A robot's flipper arm has a small rubber track running round two wheels between two side plates. The part wanted here ties the plates together and supports the track between the wheels.

Positions in mm from the arm's pivot, x toward the tip:
- The plates' inner faces are 28 apart. Both have M3 clearance holes at x = 41, 75 and 109, y = ±50. The outer plate has two more at (63.5, 0) and (86.5, 0).
- Wheels of radius 56.3 turn at x = 0 and x = 150. The second can be set ±1.5 along x.
- The track's nylon-faced teeth run past at y = ±53.7. A rib 4 wide, midway between the plates, reaches in to y = ±51.8.
- A stair edge may press the track inward with 162 N anywhere between the wheels.
- Wet grit gets in. Low mass matters.
- 80 a year are to be made.

Track support and plate spacing come from one block of 6061, 28 mm thick, milled from one side and faced to thickness. Its top and bottom lie at y = ±53.5, only 0.2 mm from the track's teeth, so a stair edge pushes the track onto it almost at once. 

A groove 5 mm wide and 2 mm deep lets the rib pass and guides it sideways. It cuts away the whole 2 mm rounding of the block's corners. A plain groove's floor would so end in a square edge at x = 34 and 116, 0.3 mm from the rib, and a stair edge that presses between the block and a wheel bends the rubber rib onto it. The floor's four ends therefore have a rounding of their own, of 1.5 mm, which fits the 1.9 mm of flat end face below the floor.

The ends are hollowed to a radius of 59.3 mm round each wheel. That leaves 1.5 mm even when the tip wheel is set fully inward.

Two through pockets leave walls of about 2.5 mm beside the wheels and 2 mm under the groove, with a 7.5 mm web across the middle. Metal stays round each screw. The M3 threads are 7 mm deep from each face, so they end short of the groove.

The model, in FreeCAD:

```python
"""Flipper core. Spaces the two plates, and backs and guides the track between the wheels"""

import math

import FreeCAD as App
import Part
from FreeCAD import Vector

FLIPPER_LENGTH = 150
TAKE_UP = 1.5
WHEEL_R = 56.3
GUIDE_GROOVE = 5
GUIDE_GROOVE_R = 51.5
GROOVE_END_R = 1.5  # rounds the ends of the groove's floor, where the track's rib can bend onto them
PITCH = {3: 0.5, 4: 0.7, 5: 0.8}
WINDOW_R = 4.5
CORE_T = 28
CORE_Y = 53.5
CORE_HALF_LENGTH = 41
CORE_WALL = 2.5
EDGE_SCREWS = [(FLIPPER_LENGTH / 2 + 34 * i, 50 * j) for j in (1, -1) for i in (-1, 0, 1)]
MIDDLE_SCREWS = [(FLIPPER_LENGTH / 2 + 11.5 * i, 0) for i in (-1, 1)]
UP = Vector(0, 0, 1)
DOWN = Vector(0, 0, -1)


def cut_tapped_holes(body, d, depth, normal, points):
    """Like holes that open on faces which look along normal; depth is that of the full size."""
    pitch = PITCH[d]
    for point in points:
        body = body.cut(Part.makeCylinder(d / 2, depth, point, -normal))
        body = body.cut(Part.makeCylinder((d - pitch) / 2, depth + 2 * pitch, point, -normal))
    return body


def at(z, points):
    return [Vector(x, y, z) for x, y in points]


def line(a, b):
    return Part.LineSegment(Vector(*a), Vector(*b)).toShape()


def arc(a, b, c):
    return Part.Arc(Vector(*a), Vector(*b), Vector(*c)).toShape()


def prism(edges, height):
    return Part.Face(Part.Wire(edges)).extrude(Vector(0, 0, height))


def round_corners(solid, radius):
    upright = [e for e in solid.Edges if abs(e.Vertexes[0].Z - e.Vertexes[-1].Z) > 1]
    return solid.makeFillet(radius, upright)


middle, clearance = (FLIPPER_LENGTH / 2, 0), WHEEL_R + TAKE_UP + 1.5

# Outline, hollowed at both ends for the wheels
left, right = middle[0] - CORE_HALF_LENGTH, middle[0] + CORE_HALF_LENGTH
y = math.sqrt(clearance**2 - left**2)
core = prism(
    [
        line((left, y), (left, CORE_Y)),
        line((left, CORE_Y), (right, CORE_Y)),
        line((right, CORE_Y), (right, y)),
        arc((right, y), (FLIPPER_LENGTH - clearance, 0), (right, -y)),
        line((right, -y), (right, -CORE_Y)),
        line((right, -CORE_Y), (left, -CORE_Y)),
        line((left, -CORE_Y), (left, -y)),
        arc((left, -y), (clearance, 0), (left, y)),
    ],
    CORE_T,
)
core = round_corners(core, 2)

# Windows on both sides of the middle web, with a wall round the middle edge screws
wall_r = clearance + CORE_WALL
boss_r = 1.5 + CORE_WALL
screw_x, screw_y = EDGE_SCREWS[1]
low, high = 1.5 * CORE_WALL, GUIDE_GROOVE_R - 2
half = (low + high) / 2
x_low, x_half, x_high = [math.sqrt(wall_r**2 - v**2) for v in (low, half, high)]
boss_x = math.sqrt(boss_r**2 - (screw_y - high) ** 2)
window = prism(
    [
        line((x_low, low), (FLIPPER_LENGTH - x_low, low)),
        arc((FLIPPER_LENGTH - x_low, low), (FLIPPER_LENGTH - x_half, half), (FLIPPER_LENGTH - x_high, high)),
        line((FLIPPER_LENGTH - x_high, high), (screw_x + boss_x, high)),
        arc((screw_x + boss_x, high), (screw_x, screw_y - boss_r), (screw_x - boss_x, high)),
        line((screw_x - boss_x, high), (x_high, high)),
        arc((x_high, high), (x_half, half), (x_low, low)),
    ],
    CORE_T,
)
window = round_corners(window, WINDOW_R)
core = core.cut(window)
core = core.cut(window.mirror(Vector(0, 0, 0), Vector(0, 1, 0)))

# Guide groove
groove_z = (CORE_T - GUIDE_GROOVE) / 2
groove = Part.makeBox(
    FLIPPER_LENGTH, FLIPPER_LENGTH, GUIDE_GROOVE, Vector(0, -FLIPPER_LENGTH / 2, groove_z)
)
floor = Part.makeBox(
    2 * CORE_HALF_LENGTH, 2 * GUIDE_GROOVE_R, GUIDE_GROOVE, Vector(left, -GUIDE_GROOVE_R, groove_z)
)
core = core.cut(groove.cut(round_corners(floor, GROOVE_END_R)))

# Outer plate screws, then inner plate screws
core = cut_tapped_holes(core, 3, 7, UP, at(CORE_T, EDGE_SCREWS + MIDDLE_SCREWS))
core = cut_tapped_holes(core, 3, 7, DOWN, at(0, EDGE_SCREWS))

result = core.removeSplitter()
Part.show(result)
```
